This part closes the rear of a 32 mm air cylinder and is its mounting face, our datum. We need 5,000 a year, for 10 bar and -20 to 80 °C.

- Barrel: 50 mm square, starts at 14 mm; bore mouth 33 mm, narrowing to 32 over 1.2 mm. Seal with a 30 x 1 O-ring. Port band 26.8 mm from the axis.
- Four screws on a 32 mm square: heads 15.5 x 7.3 mm, below the datum; 10 mm shanks, 16.5 long, 10 of it in the barrel.
- Piston: buffer, 14.6 to 22.6 mm across, lands at 15.2 mm with up to 3.2 kN. Its lip, at 19.35, can come 2 mm nearer. Its 10 mm screw head reaches 12.65, and 1.3 further in a blow.
- G1/8 port at 7.5 mm, 15 mm fitting collar, feeding the chamber.
- Central locating hole, 6 H9 x 4.
- Switch slots continue the barrel's: 5.4 mm mouth, 6.7 inside, floor 20 mm from the axis, pairs 9 mm apart on three sides.

The slots and the port band run along the axis, so the cap is sawn from an extruded 6063-T6 profile, then turned, milled and anodised.

The spigot is 31.94 mm across. Its O-ring groove starts 1.2 mm past the seam, beyond the barrel's lead-in, and squeezes the ring by 22%. The spigot ends at 17.3 mm, 2.05 mm short of the resting lip, which just covers the 2 mm it can travel. Inside it, a 28.4 mm recess gives the buffer its floor at 15.2 mm. A 12 mm well goes on to 11 mm, 1.65 mm below the screw head at rest.

Pockets 7.5 mm deep sink the heads 0.2 mm and put 10 mm of thread in the barrel. They open to the corners.

The fitting's collar reaches 1 mm past the seam, so the port is faced at 27 mm, 0.2 mm over the barrel's band. A 4 mm duct and a 3 mm hole bring the air in beside the buffer.

The model, in CadQuery:

```python
"""Rear cap."""

import math
import cadquery as cq

BORE = 32
BARREL_W = 50
CAP_W = 49.7
CAP_L = 14
BARREL_R = 11
CAP_R = BARREL_R - (BARREL_W - CAP_W) / 2
BAND_H = 1.8  # on the barrel
BAND_ROOT = 20
BAND_TOP = 18.5
PROFILE_R = 0.3
TUMBLED_R = 0.2  # the outer edges of the mounting face
EDGE = 0.3
SLOT_SIDES = (-90, 0, 90)
SLOT_PITCH = 9
SLOT_FLOOR = 20
SLOT_W = 6.7
SLOT_H = 3.5
SLOT_MOUTH = 5.4
CORNER_SQUARE = 32
CORNER = CORNER_SQUARE / 2
SCREW_CORNERS = [(CORNER, -CORNER), (-CORNER, CORNER)]
GUIDE_CORNERS = [(-CORNER, -CORNER), (CORNER, CORNER)]
ALL_CORNERS = SCREW_CORNERS + GUIDE_CORNERS
POCKET_D = 16.2
POCKET_DEPTH = 7.5
POCKET_OPEN = 14.2
SCREW_HOLE = 10.5
LEAD_L = 1.2
BAND_STEP = 0.5
SPIGOT_D = BORE - 0.06
SPIGOT_L, SPIGOT_EDGE = 3.3, 0.15  # ends short of the piston's lip, also while the buffer is squashed
GROOVE_D = 30.45
GROOVE_W = 1.3
GROOVE_AT = LEAD_L
LANDING_D, LANDING_DEPTH, LANDING_EDGE = 28.4, 2.1, 0.5
CAP_TOTAL = CAP_L + SPIGOT_L
LANDING = CAP_TOTAL - LANDING_DEPTH
PORT_D = 9.728
PORT_CORE = 8.8
PORT_AT = 7.5
PORT_THREAD, PORT_DEPTH = 8, 10
PORT_PROUD = 0.2  # the cap's milled band stands over the barrel's, so that a fitting's 15 mm collar clears the seam
PORT_FACE = BARREL_W / 2 + BAND_H + PORT_PROUD
BAND_STOCK = 0.3  # milled off the cap's profile
DUCT_D, DUCT_DEPTH = 4, 16
AIR_D, AIR_AT = 3, 12.6  # from the duct into the chamber, beside the buffer
DRILL_POINT = 140
LOCATE_D, LOCATE_DEPTH = 6, 4  # H9 centring hole
WELL_D, WELL_FLOOR = 12, 11  # room for the piston screw


def port_band(width, height, length):
    """The port band on the -y side of a section; it reaches 1 mm into the section."""
    root, top, side = BAND_ROOT / 2, BAND_TOP / 2, -width / 2
    return (
        cq.Workplane("XY")
        .polyline([(-root, side + 1), (-root, side), (-top, side - height), (top, side - height), (root, side), (root, side + 1)])
        .close()
        .extrude(length)
        .faces("<Y")
        .edges("|Z")
        .fillet(PROFILE_R)
    )


def profile(width, radius, band, length):
    """A rounded square with six T-slots, and a port band of that height."""
    slots_x = (-SLOT_PITCH / 2, SLOT_PITCH / 2)
    mouths = (
        cq.Workplane("XY")
        .pushPoints([(x, SLOT_FLOOR + width / 4) for x in slots_x])
        .rect(SLOT_MOUTH, width / 2)
        .extrude(length)
    )
    slots = (
        cq.Workplane("XY")
        .pushPoints([(x, SLOT_FLOOR + SLOT_H / 2) for x in slots_x])
        .rect(SLOT_W, SLOT_H)
        .extrude(length)
        .union(mouths)
    )
    section = cq.Workplane("XY").rect(width, width).extrude(length).edges("|Z").fillet(radius)
    for side in SLOT_SIDES:
        section = section.cut(slots.rotate((0, 0, 0), (0, 0, 1), side))
    section = (
        section.edges("|Z")
        .filter(lambda e: min(abs(e.Center().x), abs(e.Center().y)) < SLOT_PITCH)
        .fillet(PROFILE_R)
    )
    return section.union(port_band(width, band, length))


def turned(points):
    """A solid of revolution about z, from its (radius, z) outline."""
    return cq.Workplane("XZ").polyline(points).close().revolve(360, (0, 0, 0), (0, 1, 0))


def drill_tip(d):
    return d / 2 / math.tan(math.radians(DRILL_POINT / 2))


def blind_hole(d, depth, thread_d=None, thread_depth=0):
    """A drilled hole from z = 0 along +z, with its point; a tapped one has a countersunk mouth."""
    end = [(d / 2, depth), (0, depth + drill_tip(d))]
    if not thread_d:
        return turned([(0, 0), (d / 2, 0), *end])
    r = thread_d / 2
    return turned([(0, 0), (r + EDGE, 0), (r, EDGE), (r, thread_depth), (d / 2, thread_depth), *end])


def through_hole(d, length, edge_below, edge_above):
    """A hole from z = 0 to length, with a chamfer at each mouth that has one."""
    r = d / 2
    below = [(r + edge_below, 0), (r, edge_below)] if edge_below else [(r, 0)]
    above = [(r, length - edge_above), (r + edge_above, length)] if edge_above else [(r, length)]
    return turned([(0, 0), *below, *above, (0, length)])


def cap(screw_corners):
    """The cap without its well and locating hole. The mounting face is z = 0, and the spigot points to +z."""
    r, groove, landing = SPIGOT_D / 2, CAP_L + GROOVE_AT, LANDING_D / 2
    spigot = turned([(0, CAP_L), (r, CAP_L), (r, groove), (GROOVE_D / 2, groove), (GROOVE_D / 2, groove + GROOVE_W), (r, groove + GROOVE_W),
                     (r, CAP_TOTAL - SPIGOT_EDGE), (r - SPIGOT_EDGE, CAP_TOTAL), (landing + LANDING_EDGE, CAP_TOTAL),
                     (landing, CAP_TOTAL - LANDING_EDGE), (landing, LANDING), (0, LANDING)])
    port, duct = blind_hole(PORT_CORE, PORT_DEPTH, PORT_D, PORT_THREAD), blind_hole(DUCT_D, DUCT_DEPTH)
    air_hole = blind_hole(AIR_D, LANDING - PORT_AT)
    out = (POCKET_OPEN + POCKET_D / 2) / CORNER

    body = profile(CAP_W, CAP_R, PORT_FACE + BAND_STOCK - CAP_W / 2, CAP_L)
    body = body.faces("<Z").edges().fillet(TUMBLED_R)
    # The band is faced for the fitting, and set back from the mounting face
    body = body.cut(
        cq.Workplane("XY", origin=(0, -PORT_FACE - CAP_W / 2, -1)).rect(CAP_W, CAP_W).extrude(CAP_L + 2)
    )
    body = body.cut(cq.Workplane("XY", origin=(0, -CAP_W, 0)).rect(CAP_W, CAP_W).extrude(BAND_STEP))
    # Pockets for the screw heads, open to the corners
    pockets = cq.Workplane("XY").pushPoints(screw_corners).circle(POCKET_D / 2).extrude(POCKET_DEPTH)
    openings = (
        cq.Workplane("XY")
        .pushPoints([(x * out, y * out) for x, y in screw_corners])
        .rect(POCKET_D, POCKET_D)
        .extrude(POCKET_DEPTH)
    )
    screw_holes = cq.Workplane("XY").pushPoints(screw_corners).circle(SCREW_HOLE / 2).extrude(CAP_L)
    body = body.cut(pockets.union(openings)).cut(screw_holes)
    body = body.union(spigot)
    for hole in (port, duct):
        body = body.cut(hole.rotate((0, 0, 0), (1, 0, 0), -90).translate((0, -PORT_FACE, PORT_AT)))
    return body.cut(air_hole.rotate((0, 0, 0), (1, 0, 0), 180).translate((0, -AIR_AT, LANDING)))


blank = cap(ALL_CORNERS)
well = through_hole(WELL_D, LANDING - WELL_FLOOR, 0, EDGE)
locating_hole = through_hole(LOCATE_D, LOCATE_DEPTH, EDGE, 0)

result = blank.cut(well.translate((0, 0, WELL_FLOOR))).cut(locating_hole)
```
